On each side of a forklift mast, a lifting chain is tied to the fixed outer rail. Datum: x back from the fork face, y from the centreline.

- Rail: flat rear face at x 255, y 270 to 322.
- Chain anchor: M16 stem at (335, 200), head Ø26, nut below. It pulls up with 9.3 kN.
- A prop, x 375 to 395, y 185 to 215, stands on top and can take upward thrust.
- The inner stage's own chain fixing passes at speed, up to x 254, y 180 to 220.
- The left one also holds a hose block, M6 at (356, 157) and (380, 157); a switch plate, M4 at (298, 235) and (298, 255); and a rail end, M8 at (321.5, 265).
- One shape should serve both sides: 1,200 a year.

The chain hangs 80 behind the rail and about 99 inboard of the root's middle, so it would both bend and twist a plain cantilever. On a 46 x 25 root, 9.3 kN gives 155 MPa in bending and about 130 MPa in torsion, too much for a weld loaded at every lift. The plate therefore reaches on to x 395, under the prop, and works as a beam held at both ends.

It is S355, 25 thick, laser cut and drilled, and welded to the rail and the prop. At the chain hole the moment is about 9,300 x 80 x 50 / 130 = 286 Nm, or 18 MPa. The prop does not end the twist: the rail still holds 9,300 x 50 / 130 = 3,580 N, 99 outboard of the chain and the prop. If the root takes that alone, it is 354 Nm, or about 50 MPa in torsion against the cantilever's 130. The weld at the rail, not the chain hole, is therefore the place to size and inspect.

The front edge steps back to x 288 inboard of the rail, which leaves 34 to the passing chain fixing. The anchor hole is 17, an easy fit for M16.

The small holes go right through and sit on both pieces. Turned over, the left bracket becomes the right one.

The part in build123d (millimetres):

```python
"""Anchor bracket."""

import math
from types import SimpleNamespace as Sizes
from build123d import *

FOOT_Z, FOOT_T = 80, 20
FOOT_TOP = FOOT_Z + FOOT_T
OUTER = Sizes(x=115, depth=140, y=322, width=52, wall=16, length=1915)
MIDDLE = Sizes(x=116, depth=119, y=267, width=44, wall=15, length=1930)
INNER = Sizes(x=97, depth=119, y=220, width=44, wall=15, length=1930)
for rail in (OUTER, MIDDLE, INNER):
    rail.rear, rail.centre, rail.web, rail.tips = rail.x + rail.depth, rail.x + rail.depth / 2, rail.y - rail.wall, rail.y - rail.width
STAGE_LIFT = 785
STAGE_FOOT = FOOT_TOP + 10
OUTER.z, MIDDLE.z, INNER.z = FOOT_TOP, STAGE_FOOT + STAGE_LIFT, STAGE_FOOT + 2 * STAGE_LIFT
for rail in (OUTER, MIDDLE, INNER):
    rail.top = rail.z + rail.length
MIDDLE.strip, INNER.strip, STRIP_START, STRIP_BEVEL = 33, 28, 130, 6
MIDDLE.roller_z, INNER.roller_z = 60, 50
OUTER.head_z, MIDDLE.head_z = 1825, 1890
OUTER.head_d, MIDDLE.head_d, BIG_ROLLER_D, SMALL_ROLLER_D = 88.4, 88.4, 107.7, 88.4
OUTER.head_x, MIDDLE.head_x = MIDDLE.rear - MIDDLE.wall - OUTER.head_d / 2 - 0.1, INNER.rear - INNER.wall - MIDDLE.head_d / 2 - 0.1
OUTER.gap, MIDDLE.gap = OUTER.web - MIDDLE.y, MIDDLE.web - INNER.y
OUTER.wear_y, MIDDLE.wear_y = 288, 236
TOP_TIE_X = 375
TIE_T = 20
MID_TIE_X = 288
MID_TIE_T = 15
LUG_T = 25
SCREEN_X = MID_TIE_X + MID_TIE_T
SCREEN_T = 5
MAGNET_Y = -245
CHAIN_Y, CHAIN_X = 200, 235
MAIN_CHAIN = Sizes(h=15, w=24, pin=6, head=26, slot=15.2, pin_head=(10, 2), pin_l=32, pitch_d=100)
MAIN_PITCH_D = MAIN_CHAIN.pitch_d
HOSE_Y = 157
JUNCTION_SCREWS = (356, 380)
RAIL_D = 25
RAIL_SPACER_L = SCREEN_T + 1
RAIL_X = SCREEN_X + RAIL_SPACER_L + RAIL_D / 2
RAIL_TOP_SCREW_Y = 265
Z = Vector(0, 0, 1)
BOTH = (-1, 1)
UPRIGHT = (Align.CENTER, Align.CENTER, Align.MIN)


def rounded_path(points, radii, closed):
    """Lines through the points, with an arc of its radius at each corner."""
    points, edges, spans = [Vector(p) for p in points], [], []
    for k, (p, r) in enumerate(zip(points, radii)):
        if not r:
            spans.append((p, None, p))
            continue
        u, v = (points[k - 1] - p).normalized(), (points[(k + 1) % len(points)] - p).normalized()
        half = math.acos(u.dot(v)) / 2
        spans.append((p + u * (r / math.tan(half)), p + (u + v).normalized() * (r / math.sin(half) - r), p + v * (r / math.tan(half))))
    for k, (start, middle, end) in enumerate(spans):
        if middle is not None:
            edges.append(Edge.make_three_point_arc(start, middle, end))
        if (closed or k + 1 < len(spans)) and (end - spans[(k + 1) % len(spans)][0]).length > 1e-6:
            edges.append(Edge.make_line(end, spans[(k + 1) % len(spans)][0]))
    return Wire(edges)


def anticlockwise(points):
    area = sum(a[0] * b[1] - a[1] * b[0] for a, b in zip(points, points[1:] + points[:1]))
    return points if area > 0 else points[::-1]


def sketch(points, z=0):
    """A face through corners (x, y) or (x, y, radius)."""
    points = anticlockwise(list(points))
    return Face(rounded_path([(*p[:2], z) for p in points], [p[2] if len(p) > 2 else 0 for p in points], True))


def at(point, way=Z):
    return Plane(point, z_dir=way).location


def post(d, length, *spots, way=Z, mode=Mode.ADD):
    with Locations(*(at(spot, way) for spot in spots)):
        Cylinder(d / 2, length, align=UPRIGHT, mode=mode)


def hole(d, depth, *spots, way=Z):
    post(d, depth, *spots, way=way, mode=Mode.SUBTRACT)


HEIGHT_SWITCH = (MIDDLE.rear + 24, -MAGNET_Y)
SWITCH_PLATE_X = MID_TIE_X + 10

with BuildPart() as p:
    extrude(sketch([(OUTER.rear, 276), (MID_TIE_X, 276, 8), (MID_TIE_X, 195, 20), (335, 138, 10), (TOP_TIE_X + TIE_T, 138, 8), (TOP_TIE_X + TIE_T, 235, 20), (330, OUTER.y, 20), (OUTER.rear, OUTER.y)]), LUG_T)
    hole(17, LUG_T, (CHAIN_X + MAIN_PITCH_D, CHAIN_Y))
    hole(8, LUG_T, (RAIL_X, RAIL_TOP_SCREW_Y))
    hole(6, LUG_T, *((x, HOSE_Y) for x in JUNCTION_SCREWS))
    hole(4, LUG_T, *((SWITCH_PLATE_X, HEIGHT_SWITCH[1] + s * 10) for s in BOTH))

result = p.part
```
